Four setting wheels of a hand stamp turn on one axle, which is yours. Work from its midpoint.

The wheels have 4 mm bores and fill 27.4 mm of its length. They must turn freely by fingertip. Stretched rubber bands pull them sideways, all in one direction, with about 20 N in total, and the pull never stops.

The axle is carried by two legs of 1 mm sheet, with inner faces 14 mm either side of the midpoint. Each leg has a keyhole: a 4.4 mm round hole that runs into a 3 mm round seat, centres 1.4 mm apart, with the seat on the side to which the bands pull. The axle is pushed in endwise through the large holes. After that it has to stay put without further parts and keep the legs from spreading.

The stamp may be 36 mm wide. Indoor use; 50,000 a year.

The bands' steady pull can do the locking. I make the axle 3.8 mm thick, so it passes the 4.4 mm holes and has 0.2 mm of clearance in the wheels. It is too thick for the 3 mm seats. Only a groove fits there, 2.8 mm across, centred 14.5 mm either side of the midpoint. When the axle is let go, the grooves drop in, and their 0.5 mm shoulders stop it endwise and hold the legs.

Each groove is 1.5 mm wide for a 1 mm leg, which a common tool width can cut and which leaves 0.25 mm on each side. The axle is 32 mm long, so a 0.75 mm collar remains outside each groove. A 0.5 mm chamfer leads it through the bores.

Strength is no issue: 20 × 29 / 8 ≈ 73 N·mm bends it at about 14 MPa. That lets me choose free-cutting steel bar for quick turning, with zinc against rust.

CAD program (FreeCAD, mm):

```python
"""Axle."""

import FreeCAD as App
import Part
from FreeCAD import Vector

SHEET = 1.0
FRAME_W = 30
AXLE_D = 3.8
AXLE_L = 32
AXLE_CHAMFER = 0.5
GROOVE_D, GROOVE_W = 2.8, 1.5  # the bands pull the grooves into the keyholes' seats
GROOVE_X = (FRAME_W - SHEET) / 2

axle = Part.makeCylinder(AXLE_D / 2, AXLE_L, Vector(0, 0, -AXLE_L / 2))
rims = [e for e in axle.Edges if isinstance(e.Curve, Part.Circle)]
axle = axle.makeChamfer(AXLE_CHAMFER, rims)

base = Vector(0, 0, -GROOVE_W / 2)
groove = Part.makeCylinder(AXLE_D, GROOVE_W, base).cut(
    Part.makeCylinder(GROOVE_D / 2, GROOVE_W, base)
)
for z in (-GROOVE_X, GROOVE_X):
    axle = axle.cut(groove.translated(Vector(0, 0, z)))

result = axle
Part.show(result)
```
